Wheels, service lever and hood screws of a driverless vehicle lie behind a removable cover on each side. It works indoors, among people. Datum: vehicle's middle at floor level, X outward, Y along, Z up.
- Outer face flush with the neighbouring covers at x = 475.
- End covers begin at y = ±571, the hood's underside is at z = 258; narrow, even gaps are wanted.
- Posts with their face at x = 473 take M6 at y = ±500, z = 115 and 232. They are welded, so the threads may be 1 to 2 mm out.
- Castor wheels swing out to x = 430 behind the ends.
- At least 30 mm of floor clearance.
- One person takes it off with one key.
- 200 a year; the same for both sides.

One person handles this door, so it stays light: 2 mm DC01, 1,138 long and 222 high, weighs a little over 4 kg. With 2 mm of sheet its inner face meets the posts at x = 473 and its outer face comes out flush.

A long flat sheet would flap along its lower edge, so that edge is bent inward by 20 mm. The lip stiffens it, turns the raw edge away from ankles and still stays 25 clear of the castors. It lies at z = 35.

The gaps are 2 mm at the ends and 1 mm at the top. To set them evenly in spite of the welded posts, the four holes are 10 wide for M6, enough for 2 mm each way, and want large washers over them. The pattern is symmetrical, so one door fits either side. The cut edges are broken by 0.3 before painting.

The model, in CadQuery:

```python
"""Side door."""

import cadquery as cq

WIDTH = 950
SKIN = 2
EDGE_BREAK = 0.3
SHOULDER_Z = 260
SIDE_X = WIDTH / 2
WALL_TOP = SHOULDER_Z - SKIN
SEAM_Y, SEAM_GAP = 570, 1
DOOR_Z, DOOR_LIP = 35, 20
DOOR_HOLES = [(500, 232), (500, 115)]
SIDES = (1, -1)

# Section of the bent sheet, with an inside radius of SKIN
door = (
    cq.Workplane("XZ")
    .moveTo(SIDE_X - DOOR_LIP, DOOR_Z)
    .hLineTo(SIDE_X - 2 * SKIN)
    .tangentArcPoint((2 * SKIN, 2 * SKIN))
    .vLineTo(WALL_TOP - SEAM_GAP)
    .hLineTo(SIDE_X - SKIN)
    .vLineTo(DOOR_Z + 2 * SKIN)
    .tangentArcPoint((-SKIN, -SKIN))
    .hLineTo(SIDE_X - DOOR_LIP)
    .close()
    .extrude(SEAM_Y - SEAM_GAP, both=True)
)

# Chamfers the edges where both faces of the sheet meet its cuts
door = (
    door.faces("<Y or >Y or <X or >Z")
    .edges()
    .filter(lambda edge: edge.Length() > 1.1 * SKIN)
    .chamfer(EDGE_BREAK)
)

door = (
    door.copyWorkplane(cq.Workplane("YZ", origin=(SIDE_X, 0, 0)))
    .pushPoints([(s * y, z) for s in SIDES for y, z in DOOR_HOLES])
    .hole(10, 5)
)

result = door
```
